Padding for the inner side of a chair's arm support, where the sitter's arm and thigh touch it. The datum plane is the outer face of a plywood board that this piece covers, with heights from the pad's foot.

The board is 270 mm wide, from 40 to 325 mm up, 12 thick, with corner radii of 55 below and 125 above. A second pad meets ours on the datum plane. Their shared outline is 328 mm wide, from 1 to 352 mm up, and passes through (±146, 19) and (±128, 312).

The whole support leans outward by 8 degrees, yet the face beside the sitter should be nearly upright. The seat cushion's side, 31 mm from the datum plane at 100 mm up, may be touched. A 1 mm cover goes over it, with a cross seam 90 mm up that should lie sunk. 40,000 a year.

The lean has to be taken out by thickness. The foam grows from 28 mm at a height of 90 mm to 47 mm at 263, which turns its face back by about 6 of the 8 degrees. The thin foot also leaves the seat cushion its room.

From the shared outline the face rounds up over a run of about 60 mm, so no firm edge meets the forearm. A pocket 12 mm deep in the flat side takes the board flush, and leaves 27 mm of foam above the board's top, where elbows rest. Across the face at 90 mm runs a shallow round furrow, about 2.5 mm deep, into which the cover's seam settles.

It is polyurethane foamed in a shut mould. The widest line lies on the flat side, so the mould parts there and its lid forms the pocket.

The part in FreeCAD (millimetres):

```python
"""Wing foam."""

from math import cos, radians, sin

import FreeCAD as App
import Part
from FreeCAD import Vector

CLOTH = 1
SEAM_D, SEAM_LIFT = 6, 1  # a seam draws the cloth in along a round furrow, whose centre lies so far off the skin
WING = (170, 165, (170, 183), (6, 2.8))
WING_ROLL = (90, 38, 2.2)
WING_WEDGE = 0.003
GUSSET = 90
WING_BOARD = (270, 40, 325, (55, 125), 12)


def oval(angle, full):
    """A point on a unit oval of that fullness."""
    c, s = cos(radians(angle)), sin(radians(angle))
    r = (abs(c) ** full + abs(s) ** full) ** (-1 / full)
    return r * c, r * s


def outline(cushion, inset, height=0, wedge=(0, 0)):
    """A cushion's outline, so far in and so high. wedge (rate, y): the height grows with the distance above y."""
    centre, half, reach, full = cushion
    points = []
    for angle in range(-90, 270, 10):
        side = 0 < angle < 180
        u, v = oval(angle, full[side])
        y = centre + (reach[side] - inset) * v
        points.append(Vector((half - inset) * u, y, height * (1 + wedge[0] * (y - wedge[1]))))
    curve = Part.BSplineCurve()
    curve.interpolate(Points=points, PeriodicFlag=True, Parameters=[float(k) for k in range(37)])
    return Part.Wire([curve.toShape()])


def rows(roll, depth):
    """(inset, height) along a roll, so deep under the skin."""
    run, height, full = roll
    points = [oval(angle, full) for angle in range(0, 73, 6)]
    return [(run - (run - depth) * u, (height - depth) * v / points[-1][1]) for u, v in points]


def padded(cushion, roll, depth, wedge=(0, 0)):
    """The cushion as half a pad, so deep under the skin, standing on z = 0."""
    sections = [outline(cushion, inset, z, wedge) for inset, z in rows(roll, depth)]
    return Part.makeLoft(sections, True, False, False, 8)


def cord(stations, diameter):
    """A round cord through stations (point, outward normal)."""
    sections = []
    for k, (point, normal) in enumerate(stations):
        way = stations[min(k + 1, len(stations) - 1)][0] - stations[max(k - 1, 0)][0]
        across = way.cross(normal)
        section = Part.Wire([Part.makeCircle(diameter / 2)])
        section.Placement = App.Placement(point, App.Rotation(across.cross(way), across, way, "ZXY"))
        sections.append(section)
    return Part.makeLoft(sections, True, False, False, 8)


def on_skin(skin, rays):
    """The stations at which rays (start, way) from inside a pad leave it."""
    stations = []
    for start, way in rays:
        start, way = Vector(*start), Vector(*way).normalize()
        inside = Part.makeLine(start, start + way * 400).common(skin)
        hit = max(inside.Vertexes, key=lambda vertex: vertex.Point.dot(way))
        face = min(skin.Faces, key=lambda f: f.distToShape(hit)[0])
        u, v = face.Surface.parameter(hit.Point)
        stations.append((hit.Point, face.normalAt(u, v)))
    return stations


def furrow(skin, rays, depth):
    """The room that a seam takes out of a pad; it runs out at both ends."""
    first, *stations, last = on_skin(skin, rays)
    first, last = ((point + normal * (SEAM_D / 2), normal) for point, normal in (first, last))
    return cord([first, *stations, last], SEAM_D + 2 * depth)


def wing_inner_pad(depth):
    skin, pad = (padded(WING, WING_ROLL, d, wedge=(WING_WEDGE, WING[0])) for d in (-SEAM_LIFT, depth))
    rays = [((0, GUSSET, 0), (5 * cos(radians(a)), 0, sin(radians(a)))) for a in range(10, 171, 16)]
    return pad.cut(furrow(skin, rays, depth))


def board_room(board):
    width, y0, y1, (r0, r1), thickness = board
    room = Part.makeBox(width, y1 - y0, thickness, Vector(-width / 2, y0, 0))
    for y, radius in ((y0, r0), (y1, r1)):
        corners = [
            edge
            for edge in room.Edges
            if abs(edge.CenterOfMass.y - y) < 1e-6 and abs(edge.CenterOfMass.z - thickness / 2) < 1e-6
        ]
        room = room.makeFillet(radius, corners)
    return room


result = wing_inner_pad(CLOTH).cut(board_room(WING_BOARD))
Part.show(result)
```
